- Carries the start, pause and reset buttons at the front of a benchtop machine, and closes the box behind them. 150 a year.
- Datum: the middle of the box's front face, 116 x 40 mm.
- The box has M3 threads 53.5 mm to each side and 14.5 mm above and below the middle. Its pocket is 98 x 33 mm with 8.5 mm corner radii.
- Each button needs a 22.3 mm hole, has a 25 mm bezel, and is held from behind by a nut 25 mm across flats. The nuts lie inside the pocket and may stop at any angle.
- The buttons stand in one row, far enough apart to press one without touching the next.
- Visible, and touched all day.

The nuts settle the spacing. A 25 mm nut measures 28.9 mm over its corners. With the outer buttons 34 mm from the middle, those corners reach 48.4 mm, just inside the pocket's half width of 49 mm. Neighbouring nuts keep 5 mm between them, and the bezels 9 mm. A wider pitch of 35 mm would foul the box.

The plate is a flat blank of 5052-H32, laser-cut, tumbled and painted. Its edges are drawn square, and the tumbling breaks them for the hand before the paint goes on. Its outline matches the box, 116 x 40 mm, with 1 mm corners. At 3 mm thick it stays stiff under a finger, since 11.7 mm of metal remains between the holes.

Four 3.4 mm holes take M3 screws from the front, so the plate comes off with all three buttons on it.

The part in build123d (millimetres):

```python
"""Button plate."""

from build123d import *

REAR = (0, 1, 0)
UNDER_Z = (Align.CENTER, Align.CENTER, Align.MAX)
SIDES = (-1, 1)
CLEARANCE = {3: 3.4, 4: 4.5, 5: 5.5, 6: 6.6, 8: 9}
PANEL_HOLE = 22.3
BOX_W = 116
BOX_H = 40
FACE_T = 3
BUTTON_PITCH = 34
FACE_SCREWS = [(s * 53.5, t * 14.5) for s in SIDES for t in SIDES]


def at_y(points, y, origin=(0, 0)):
    return [(x + origin[0], y, z + origin[1]) for x, z in points]


def holes(points, face, d, depth):
    """Holes that start at points on a face that looks toward face."""
    with Locations(*[Plane(p, z_dir=face) for p in points]):
        Cylinder(d / 2, depth, align=UNDER_Z, mode=Mode.SUBTRACT)


with BuildPart() as part:
    with BuildSketch(Plane.XZ):
        RectangleRounded(BOX_W, BOX_H, 1)
        with GridLocations(BUTTON_PITCH, 0, 3, 1):
            Circle(PANEL_HOLE / 2, mode=Mode.SUBTRACT)
    extrude(amount=FACE_T)
    holes(at_y(FACE_SCREWS, 0), REAR, CLEARANCE[3], FACE_T)

result = part.part
```
